Under the slag floor of a cutting table, two long braces carry the floor's edges. Design the tie that joins them across the table, so that they neither spread nor twist when someone steps on the floor.

Dimensions are from mid-width and from the shop floor:

- Braces: upright inner faces at x ±900, each with two 9 mm holes, 106 and 128 up. Above them a ledge projects inward, its underside 139 up.
- Two 40 mm wide joists cross the tie's path at x ±285, with their tops 114.5 up. They are already standing when the tie goes in; the braces come later.

An 800 N step at the floor's edge acts 36 mm from a brace's upright, which makes 29 N m. Assume that one tie takes all of it. The place is dusty and out of sight. Quantity: two per table, 200 a year.

A strip on edge, with a tab at each end, resists both spreading and twisting. It is 5 mm S235, laser-cut, folded and powder coated; the laser cuts outline, notches and holes in one go.

The strip is 42 mm high, from 96 to 138 mm above the floor. That takes in both bolt rows and stays 1 mm below the braces' ledges. Over the tabs it measures 1800 mm, the distance between the braces.

Two notches, 46 mm wide, pass over the 40 mm joists. Their upper edges rest on the joist tops, so the tie lies in place until the braces are bolted on. Above each notch 23.5 mm of strip is left, the strip's own weakest section: 29 000 N mm / (5 × 23.5² / 6) = 63 MPa.

The tabs are 39 mm long. Their 9 mm holes stand 25 mm from the strip's face, which leaves room for an M8 nut beside the fold.

The tabs set the sheet's thickness. Between fold and screws the 29 N m twists them: in 3 mm sheet that would make 3 × 29 000 N mm / (42 × 3²) = 230 MPa of shear, where S235 yields at about 136 MPa. In 5 mm sheet it makes 3 × 29 000 N mm / (42 × 5²) = 83 MPa.

The sheet is folded at 5 mm inside radius, and this bend sets the holes' distance. At 20 mm from the strip's face their edges would lie only 5.5 mm from the bend, and folding would pull them oval; at 25 mm they lie 10.5 mm from it, twice the sheet's thickness.

CAD program (build123d, mm):

```python
"""Cross tie."""

from build123d import *

RIGHT, BACK, UP = Vector(1, 0, 0), Vector(0, 1, 0), Vector(0, 0, 1)
LEFT = -RIGHT
SIDES = (-1, 1)
PLATE = 6
STRIP = 5  # the tie's thickness, and its inside bend radius; 3 mm tabs would yield in twist
SKIN = 1.5  # thickness of the floor's sheet
CLEAR = {3: 3.4, 4: 4.5, 5: 5.5, 6: 6.6, 8: 9, 10: 11}  # ISO 273 medium clearance holes
FRAME_W = 1820
HALF_W = FRAME_W / 2
INNER_X = HALF_W - PLATE
BRACE_BOLT_Z = (106, 128, 150)  # the tie and its braces share the lower two
ANGLE_T = 4
SIDE_BRACE_Z = 143
CROSS_TIE_H, CROSS_TIE_TAB, CROSS_TIE_SCREW, CROSS_TIE_NOTCH = 42, 39, 25, 46  # the strip's height, the tab's length, its holes from the strip's face, and the notches' width
PAN_FLANGE = 30
JOIST = 40
JOIST_X = 285
JOIST_TOP = SIDE_BRACE_Z + SKIN - PAN_FLANGE


def at(point, way=UP, x=None):
    """A place whose z points along way."""
    way = Vector(way)
    return Location(Plane(Vector(point), x_dir=x or (RIGHT if abs(way.Z) > 0.9 else UP.cross(way)), z_dir=way))


def facing(way, points):
    """Places for holes and fasteners on a face that looks along way."""
    return [at(point, way) for point in points]


def both_halves(corners):
    """The corners of a shape that is symmetric about x = 0, from those of its right half."""
    return [*corners, *[(-c[0], *c[1:]) for c in reversed(corners)]]


def fold(start, end, back, up, t, r, high):
    """A square bend and its flange. start to end is the sharp outside corner; the sheet lies toward back and ends r + t short of it."""
    start, end = Vector(start), Vector(end)
    with BuildPart() as flange:
        with BuildSketch(Plane(start, x_dir=back, z_dir=back.cross(up))):
            with Locations((r + t, r + t)):
                Circle(r + t)
                Circle(r, mode=Mode.SUBTRACT)
            Rectangle(r + t, r + t, align=Align.MIN, mode=Mode.INTERSECT)
            if high > r + t:
                with Locations((0, r + t)):
                    Rectangle(t, high - r - t, align=Align.MIN)
        extrude(amount=(end - start).length, dir=(end - start).normalized())
    return flange.part


end, bend, middle = INNER_X - ANGLE_T, 2 * STRIP, sum(BRACE_BOLT_Z[:2]) / 2
low, high = (middle + s * CROSS_TIE_H / 2 for s in SIDES)
with BuildPart() as tie:
    with BuildSketch(Plane.XZ):
        with Locations((0, middle)):
            Rectangle(2 * (end - bend), CROSS_TIE_H)
        with Locations(*both_halves([(JOIST_X, JOIST_TOP)])):
            RectangleRounded(CROSS_TIE_NOTCH, JOIST, 3, align=(Align.CENTER, Align.MAX), mode=Mode.SUBTRACT)
    extrude(amount=-STRIP)
    for s in SIDES:
        add(fold((s * end, 0, low), (s * end, 0, high), LEFT * s, BACK, STRIP, STRIP, CROSS_TIE_TAB))
        with Locations(*facing(RIGHT * s, [(s * end, CROSS_TIE_SCREW, z) for z in BRACE_BOLT_Z[:2]])):
            Hole(CLEAR[8] / 2, STRIP)

result = tie.part
```
